- The face of a robot joint that the arm's link bolts to. It clamps the gear's output ring and carries the cable tube. Heights z from the joint's rear face, angles from +x.
- Gear ring: Ø56.5, front face z 68.5, pilot bore Ø43.8 from z 67.9 down to z 66.8. Above that bore an O-ring 44.5×0.8 lies in a groove out to Ø46.3, and seals the gear's grease against the flange's rear face. Dowels Ø2 on a Ø50.5 circle at 45° and 225° end at z 70.2.
- Link: flat face at z 72.5; sixteen M3 bolts on the Ø50.5 circle, every 18° except 0°, 90°, 180°, 270°.
- At those four places, M3×12 screws with heads Ø5.5×1.3 hold the flange before the link is on; tips z 59.
- Cable tube: Ø20.04, top z 71.3, bore Ø18. A cable bundle of Ø16 passes.
- Loads: 66 N m through the clamped faces, 32 N m tilt.
- Dusty rooms; 1,500 needed yearly.

A disc 4 mm thick in 7075-T6 does the job, since the link's bolts pass through it into steel behind. It is turned, with the 43.78 mm pilot and the tube seat cut in one chucking so that the tube runs true. Holes and pockets are milled, and the flange is left bare.

The four screws' heads would leave only 0.25 mm to the rim in a closed counterbore. Their pockets are 6.5 mm wide and open outward. At 1.5 mm deep they put the heads 0.2 mm below the link's face.

The tube seat is 4.3 mm long and 20 mm across, for a 0.04 mm press. Above it an 18 mm lip covers the tube's end, so cables meet a chamfer and no step.

A recess 41.5 mm across and 0.3 mm deep makes the link bear on the outer ring, where the bolts are. The dowel holes are blind and 2.1 mm wide: they only clock the flange.

The part in CadQuery (millimetres):

```python
"""Output flange."""

from math import hypot, radians, tan
import cadquery as cq

LENGTH = 72.5
BORE_D = 18
EDGE = 0.3  # edge break and lead-in
SLIP = 0.02
FLANGE_Z = 68.5
DOWEL_FREE = 2.1
FLANGE_D, RECESS_D, RECESS_DEPTH, BORE_CHAMFER = 56.5, 41.5, 0.3, 0.7
LINK_PCD, LINK_PLACES, LINK_HOLE_D, HOLE_BREAK = 50.5, 20, 3.3, 0.15  # M3 link bolts
EDGE_SCREWS = 4
EDGE_POCKET_W, EDGE_POCKET_DEPTH, EDGE_POCKET_R = 6.5, 1.5, 1.5
FLANGE_PILOT_D, FLANGE_PILOT_Z = 43.8, 67
FLANGE_DOWEL_DEPTH = 2.2
TUBE_TOP_Z = 71.3
TUBE_D = 20
RING_EDGE = 0.2
OUTPUT_DOWEL_ANGLES = [45, 225]


def blind_hole(d, depth):
    """A hole up from z = 0 that ends in a 118 degree drill point."""
    point = d / 2 / tan(radians(59))
    return (
        cq.Workplane("XZ")
        .polyline([(0, 0), (d / 2, 0), (d / 2, depth), (0, depth + point)])
        .close()
        .revolve(360, (0, 0), (0, 1))
    )


def pocketed_rim(d, pcd, places, width, mouth_r, z, height):
    """A disc with screw pockets that open to its rim through rounded mouths."""
    pockets = (
        cq.Workplane("XY", origin=(0, 0, z))
        .polarArray(pcd / 2 + width / 2, 0, 360, places)
        .slot2D(2 * width, width)
        .extrude(height)
    )
    return (
        cq.Workplane("XY", origin=(0, 0, z))
        .circle(d / 2)
        .extrude(height)
        .cut(pockets)
        .edges("|Z")
        .filter(lambda e: hypot(e.Center().x, e.Center().y) > d / 2 - 0.01)
        .fillet(mouth_r)
    )


PILOT_R = (FLANGE_PILOT_D - SLIP) / 2
FLANGE_SECTION = [
    (TUBE_D / 2, FLANGE_PILOT_Z + EDGE), (TUBE_D / 2 + EDGE, FLANGE_PILOT_Z),
    (PILOT_R - EDGE, FLANGE_PILOT_Z), (PILOT_R, FLANGE_PILOT_Z + EDGE),
    (PILOT_R, FLANGE_Z), (FLANGE_D / 2 - RING_EDGE, FLANGE_Z),
    (FLANGE_D / 2, FLANGE_Z + RING_EDGE), (FLANGE_D / 2, LENGTH),
    (RECESS_D / 2, LENGTH), (RECESS_D / 2 - RECESS_DEPTH, LENGTH - RECESS_DEPTH),
    (BORE_D / 2 + BORE_CHAMFER, LENGTH - RECESS_DEPTH),
    (BORE_D / 2, LENGTH - RECESS_DEPTH - BORE_CHAMFER),
    (BORE_D / 2, TUBE_TOP_Z), (TUBE_D / 2, TUBE_TOP_Z),
]

blank = cq.Workplane("XZ").polyline(FLANGE_SECTION).close().revolve(360, (0, 0), (0, 1))

# Sinks the pockets into the top of the flange, and chamfers the edge that results.
pocket_z = LENGTH - EDGE_POCKET_DEPTH
crown = (
    pocketed_rim(FLANGE_D, LINK_PCD, EDGE_SCREWS, EDGE_POCKET_W, EDGE_POCKET_R, pocket_z, EDGE_POCKET_DEPTH)
    .faces(">Z")
    .edges()
    .chamfer(EDGE)
)
waste = (
    cq.Workplane("XY", origin=(0, 0, pocket_z))
    .circle(FLANGE_D / 2 + 1)
    .extrude(EDGE_POCKET_DEPTH + 1)
    .cut(crown)
)
flange = blank.cut(waste)

flange = (
    flange.copyWorkplane(cq.Workplane("XY", origin=(0, 0, LENGTH)))
    .polarArray(LINK_PCD / 2, 0, 360, LINK_PLACES)
    .cskHole(LINK_HOLE_D, LINK_HOLE_D + 2 * HOLE_BREAK, 90)
)

dowel_hole = blind_hole(DOWEL_FREE, FLANGE_DOWEL_DEPTH).translate((LINK_PCD / 2, 0, FLANGE_Z))
for angle in OUTPUT_DOWEL_ANGLES:
    flange = flange.cut(dowel_hole.rotate((0, 0, 0), (0, 0, 1), angle))

result = flange
```
